Air for a centrifugal fan, 600 m³/h, comes from a gap 51 deep behind the scroll and has to turn into the eye of the spinning wheel with little loss and little leakage back round the shroud; this fixed part guides it. Taking the scroll plate's outer face and the wheel's axis as datum, the plate has a bore of 254 to be covered and four M4 threads on a 270 circle at 45 degrees, while the wheel's shroud, 2 thick with an eye of 140, begins 35 inside that face, and the blades' roots start at radius 73 behind it. A flat guard of 284 diameter lies on the part's outer side under the same screws, the air is at 5 to 40 °C, and 480 are needed a year.

Spinning suits this part: it is round, has one smooth curve, and 480 a year need only a simple form. The sheet is 5052 aluminium, 1 thick; after spinning, the floor is cut out and the flange drilled.

Air that turned over a sharp edge would break away and narrow the stream, so the mouth is rounded with a radius of 26 on the air's side. It leads into a throat of 134 bore, where the air runs at 0.167 / 0.0141 = 11.8 m/s.

The throat is 136 outside, which leaves 2 all round in the 140 eye, so the wheel does not rub. It reaches 38 in from the plate, 3 past the shroud's near face. Air leaking back has to pass that narrow ring instead of an open gap.

The flange is 284 across, covers the plate's 254 bore by 15, and has four 4.5 holes on 270. It is flat from radius 93 outward, so the guard lies on it.

The model, in build123d:

```python
"""Inlet cone. A bell mouth whose throat dips 3 into the wheel's eye."""

import math
from build123d import *

SHEET = 1
DRIVE_PLATE_T, SCROLL_W, INLET_PLATE_T = 3, 88, 2
SCROLL_BACK = DRIVE_PLATE_T + SCROLL_W
WHEEL_EYE = 140
WHEEL_T = 2
WHEEL_Z = 14
BLADE_W = 40
INLET_D, INLET_PCD, INLET_R = 284, 270, 25
CLEAR = {3: 3.4, 4: 4.5, 5: 5.5, 6: 6.6, 8: 9, 10: 11}
Z = Vector(0, 0, 1)
CUT = Mode.SUBTRACT


def polar(r, angle):
    return r * math.cos(math.radians(angle)), r * math.sin(math.radians(angle))


def ring_of(d, count=4, start=45):
    return [polar(d / 2, start + 360 * k / count) for k in range(count)]


def rod(d, z0, z1, places=((0, 0),), mode=Mode.ADD):
    with Locations(*places):
        with Locations((0, 0, (z0 + z1) / 2)):
            Cylinder(d / 2, abs(z1 - z0), mode=mode)


def holes(d, places, reach=4):
    """Holes that reach so far to both sides of their places."""
    rod(d, -reach, reach, places, CUT)


def folded(plane, points, t, radius=None):
    """The section of bent sheet: points run along one face, and the metal lies to their left."""
    face = [Vector(p) for p in points]
    ways = [(b - a).normalized() for a, b in zip(face, face[1:])]
    lefts = [Z.cross(w) for w in ways]
    back = [p + (a + b) * (t / (1 + a.dot(b))) for p, a, b in zip(face, lefts[:1] + lefts, lefts + lefts[-1:])]
    with BuildSketch(plane) as section:
        Polygon(*face, *back[::-1], align=None)
        for k in range(1, len(face) - 1):
            inner, outer = (back[k], face[k]) if ways[k - 1].cross(ways[k]).Z > 0 else (face[k], back[k])
            fillet(section.vertices().sort_by_distance(inner)[0], radius or t)
            fillet(section.vertices().sort_by_distance(outer)[0], (radius or t) + t)
    return section.sketch


depth = SCROLL_BACK + INLET_PLATE_T - (WHEEL_Z + 2 * WHEEL_T + BLADE_W) + 3
throat = WHEEL_EYE / 2 - 2
with BuildPart() as piece:
    revolve(folded(Plane.XZ, [(throat, -depth), (throat, 0), (INLET_D / 2, 0)], SHEET, INLET_R), Axis.Z)
    holes(CLEAR[4], ring_of(INLET_PCD))

result = piece.part
```
